A heavy robot's swing is stopped by a steel block with a 56 mm buffer on each end, and this part sets that block at the right height on a fixed flat ring (920 mm outside, 700 mm bore). Measured from the ring's top, the moving dog's lower edge passes at 32 mm and the turntable at 122 mm; the block is 101.6 mm high, with its buffers at mid-height. From the swing axis, the block covers 345 to 455 mm outwards and 105 mm to each side. Its four M16 screws pass down into the ring at 370 and 410 mm out, 55 mm to each side, and two 20 mm shear pins at 374 mm out, 20 mm to each side. A drive pushing into the stop gives 51 kN sideways. We need 100 a year.

Height decides this part. The whole buffer must face the dog, so the block has to rise at least 32 + 28 - 50.8 = 9.2 mm; the turntable allows 20.4 mm. Plate of 15.88 mm lies between and needs no facing.

I plasma-cut it from S355 as an 84° sector of the ring, from 358 to 460 mm radius. It carries the whole block but for a strip, at most 13 mm wide, along the inner edge. The corners have 8 mm radii and the upper outline is chamfered 0.5 mm.

The 51 kN goes through the two pins: 51 000 / (2 x 314) = 81 MPa in shear. Their holes are reamed to 20.1 mm, so the foot slips over pins that already stand in place. The M16 screws get 17.5 mm holes. Four M10 screws of the foot's own, at 410 mm radius and 26° and 36° to each side, lie clear of the block, so the foot stays put when the block is taken off.

CAD program (build123d, mm):

```python
"""Stop foot."""

import math
from collections import namedtuple
from build123d import *

EDGE = 0.5  # chamfer on the cut edges that a hand meets
FIT = 0.02
PITCHES = {4: 0.7, 5: 0.8, 6: 1, 8: 1.25, 10: 1.5, 12: 1.75, 16: 2, 20: 2.5}
TAP_DRILLS = {4: 3.3, 5: 4.2, 6: 5, 8: 6.8, 10: 8.5, 12: 10.2, 16: 14, 20: 17.5}
CLEARANCES = {4: 4.5, 5: 5.5, 6: 6.6, 8: 9, 10: 11, 12: 13.5, 16: 17.5, 20: 22}
COUNTERBORES = {4: 8, 6: 11, 8: 15, 10: 18, 12: 20, 16: 26}
Drilling = namedtuple("Drilling", "at way d depth tap thread flat ream countersink", defaults=(0, 0, False, False, 0))
Slot = namedtuple("Slot", "plane w length depth")  # under plane, along its X
Rim = namedtuple("Rim", "plane d partly", defaults=(0, False))  # an edge that is broken: the mouth of a recess of diameter d, or else the outline of the face on plane; partly: only towards its +X


def polar(r, angle):
    return r * math.cos(math.radians(angle)), r * math.sin(math.radians(angle))


def level(z, x=0, y=0, up=1):
    """A plane square to Z that looks up or down."""
    return Plane((x, y, z), (1, 0, 0), (0, 0, up))


def drilled(plane, points, d, depth, **kind):
    return [Drilling(plane.from_local_coords((x, y, 0)), -plane.z_dir, d, depth, **kind) for x, y in points]


def tapped(plane, points, size, thread, through=False, **kind):
    return drilled(plane, points, TAP_DRILLS[size], thread + (0 if through else math.ceil(3 * PITCHES[size])), tap=size, thread=thread, **kind)


class Bolts(namedtuple("Bolts", "size length grip points")):
    """A pattern of socket cap screws. grip: from under the head to the tapped face."""

    def clear(self, plane, depth, sink=0):
        return drilled(plane, self.points, CLEARANCES[self.size], depth) + (drilled(plane, self.points, COUNTERBORES[self.size], sink, flat=True) if sink else [])

    def tap(self, plane, through=0):
        return tapped(plane, self.points, self.size, through or self.length - self.grip + math.ceil(2 * PITCHES[self.size]), bool(through))

    def at(self, place):
        return [place * Pos(x, y) for x, y in self.points]


class Dowels(namedtuple("Dowels", "d length seat points play", defaults=(FIT,))):
    """A pattern of dowel pins. seat: how deep they are pressed in. play: in the piece that slips over them."""

    def tight(self, plane):
        return drilled(plane, self.points, self.d - 0.03, self.seat + 1, ream=True)

    def slip(self, plane, through=0):
        return drilled(plane, self.points, self.d + self.play, through or self.length - self.seat + 2, ream=True)

    def slot(self, plane):
        """In place of the last pin's hole: it clocks the piece, and leaves the distance to the other pin or the pilot free."""
        hole = self.slip(plane)[-1]
        return Slot(plane.shift_origin(hole.at), hole.d, self.d + 2, hole.depth)

    def at(self, place):
        return [place * Pos(x, y, -self.seat) for x, y in self.points]


STOP_RING_D = 920
STOP_RING_BORE = 700
STOP_FOOT_H = 15.88
STOP_BLOCK_H = 101.6
STOP_R = 385
STOP_BOLTS = Bolts(16, 130, STOP_BLOCK_H + STOP_FOOT_H - 17, [(x, -STOP_R - y) for x in (-55, 55) for y in (-15, 25)])
STOP_DOWELS = Dowels(20, 120, 25, [(-20, -374), (20, -374)], 0.1)  # shear pins, from the base through ring and foot into the block
FOOT_BOLTS = Bolts(10, 35, STOP_FOOT_H, [polar(410, -90 + a) for a in (-36, -26, 26, 36)])


def drill(holes):
    """Holes, with threads at their major diameter."""
    cutters = []
    for h in holes:
        plane = Plane(h.at - h.way * 0.5, z_dir=h.way)
        cutters += [Solid.make_cylinder(d / 2, depth + 0.5, plane) for d, depth in ((h.d, h.depth * (h.depth > h.thread)), (h.tap, h.thread)) if d and depth]
        if h.countersink:
            cutters.append(Solid.make_cone(h.countersink / 2 + 0.5, h.d / 2, (h.countersink - h.d) / 2 + 0.5, plane))
    add(cutters, mode=Mode.SUBTRACT)


def rim_wire(piece, rim):
    flats = [face for face in piece.faces().filter_by(GeomType.PLANE).filter_by(rim.plane) if abs(rim.plane.to_local_coords(face.center()).Z) < 0.01]
    wires = [wire for face in flats for wire in face.inner_wires() if abs(wire.length - math.pi * rim.d) < 1] if rim.d else [face.outer_wire() for face in flats]
    return min(wires, key=lambda wire: (wire.bounding_box().center() - rim.plane.origin).length)


def on_rim(rim, point):
    return not rim.partly or rim.plane.to_local_coords(point).X > 0


def break_edges(part, rims):
    if rims:
        chamfer([edge for rim in rims for edge in rim_wire(part.part, rim).edges() if on_rim(rim, edge @ 0.5)], EDGE)


def stop_foot_blank():
    with BuildSketch() as foot:
        Circle(STOP_RING_D / 2)
        Circle(STOP_RING_BORE / 2 + 8, mode=Mode.SUBTRACT)
        Polygon((0, 0), polar(900, -132), polar(900, -48), align=None, mode=Mode.INTERSECT)
        fillet(foot.vertices(), 8)
    return foot.sketch


STOP_FOOT_HOLES = STOP_BOLTS.clear(level(STOP_FOOT_H), STOP_FOOT_H) + FOOT_BOLTS.clear(level(STOP_FOOT_H), STOP_FOOT_H) + STOP_DOWELS.slip(level(STOP_FOOT_H), STOP_FOOT_H)
STOP_FOOT_RIMS = [Rim(level(STOP_FOOT_H))]

with BuildPart() as part:
    extrude(stop_foot_blank(), STOP_FOOT_H)
    drill(STOP_FOOT_HOLES)
    break_edges(part, STOP_FOOT_RIMS)

result = part.part
```
